- Holds a robot's supply cable so that a 100 N pull does not reach its plug.
- The 8.5 mm cable lies in a rubber sleeve whose neck is 12.2 mm square.
- Datum: the deck under the cable. The neck rests on it.
- Two bosses, 7.5 mm across at the foot, rise 11.4 mm from the deck, 21 mm apart, one on each side of the cable. They take 3.5 × 13 mm thread-forming screws.
- A low rib on the deck already bites into the sleeve from below.
- Along the cable, 4.4 mm is free on the outer side of the screw line and 4.8 mm on the inner.
- Chlorinated water. 12,000 a year.

A bridge across the two bosses is enough. Screwed down, it leaves 11.4 mm for a neck of 12.2 mm, so the sleeve is squeezed by 0.8 mm and grips the cable. The bosses stop the bridge, so the squeeze does not depend on how hard the screws are driven.

A rib 2 mm wide and 0.4 mm high crosses the underside and bites into the rubber opposite the deck's rib. Its flanks lean by 20°, so it dents the sleeve without a sharp edge.

The bridge is 29.5 mm long, 8.1 mm wide and 4.4 mm thick. It is moulded in glass-filled nylon, which creeps little under a lasting load. Soaked with pool water, it keeps only about half its dry stiffness, some 4,500 MPa. Each 100 N of squeeze then bends the bridge by less than 0.1 mm over its 21 mm span, so it is still stiff enough. It parts at its flat underside and needs no slides. Whether the cable holds at 100 N must be tested with the real sleeve.

CAD program (FreeCAD, mm):

```python
"""Cable clamp. Squeezes the cable, in its sleeve, onto the deck.

z = 0 is the bridge's underside, which lies on the bosses 11.4 above the deck; x runs along the cable.
"""

import math
import FreeCAD as App
import Part
from FreeCAD import Vector

THIN = 2
DRAFT, FINE = 1, 0.6  # degrees: walls; ribs, posts and bores
MID = dict(d=3.5, pilot=2.7, clear=3.9, boss=7.5, pocket=7.4)
CLAMP_PITCH = 21
CLAMP_T = 4.4
CLAMP_BITE = 0.4


def slope(degrees):
    return math.tan(math.radians(degrees))


def peg(d, z0, z1, draft=FINE):
    """A post, or the pin that cores a hole: d across at z0, narrowing toward z1."""
    length = abs(z1 - z0)
    return Part.makeCone(d / 2, d / 2 - length * slope(draft), length, Vector(0, 0, z0), Vector(0, 0, z1 - z0))


def outline(length, width, z, radius=0):
    """A rectangle centred on the z axis, with rounded corners if radius is given."""
    x, y = length / 2, width / 2
    if not radius:
        return Part.makePolygon([Vector(-x, -y, z), Vector(x, -y, z), Vector(x, y, z), Vector(-x, y, z), Vector(-x, -y, z)])
    a, b = x - radius, y - radius  # corner centres
    m = radius * math.sqrt(0.5)
    return Part.Wire([
        Part.LineSegment(Vector(-a, -y, z), Vector(a, -y, z)).toShape(),
        Part.Arc(Vector(a, -y, z), Vector(a + m, -b - m, z), Vector(x, -b, z)).toShape(),
        Part.LineSegment(Vector(x, -b, z), Vector(x, b, z)).toShape(),
        Part.Arc(Vector(x, b, z), Vector(a + m, b + m, z), Vector(a, y, z)).toShape(),
        Part.LineSegment(Vector(a, y, z), Vector(-a, y, z)).toShape(),
        Part.Arc(Vector(-a, y, z), Vector(-a - m, b + m, z), Vector(-x, b, z)).toShape(),
        Part.LineSegment(Vector(-x, b, z), Vector(-x, -b, z)).toShape(),
        Part.Arc(Vector(-x, -b, z), Vector(-a - m, -b - m, z), Vector(-a, -y, z)).toShape(),
    ])


def pad(length, width, z0, z1, radius=0, draft=FINE):
    """A rib, pad or pocket: length by width at z0, narrowing toward z1."""
    inset = abs(z1 - z0) * slope(draft)
    start = outline(length, width, z0, radius)
    end = outline(length - 2 * inset, width - 2 * inset, z1, radius - inset if radius else 0)
    return Part.makeLoft([start, end], True, True)


clamp = pad(MID["boss"] + 0.6, CLAMP_PITCH + MID["boss"] + 1, 0, CLAMP_T, 3, DRAFT)
clamp = clamp.fuse(pad(THIN, CLAMP_PITCH - MID["boss"] - 1, 0, -CLAMP_BITE, draft=20))  # bites into the sleeve
for y in (-CLAMP_PITCH / 2, CLAMP_PITCH / 2):
    clamp = clamp.cut(peg(MID["clear"] + 0.1, CLAMP_T, 0).translated(Vector(0, y, 0)))

result = clamp.removeSplitter()
Part.show(result)
```
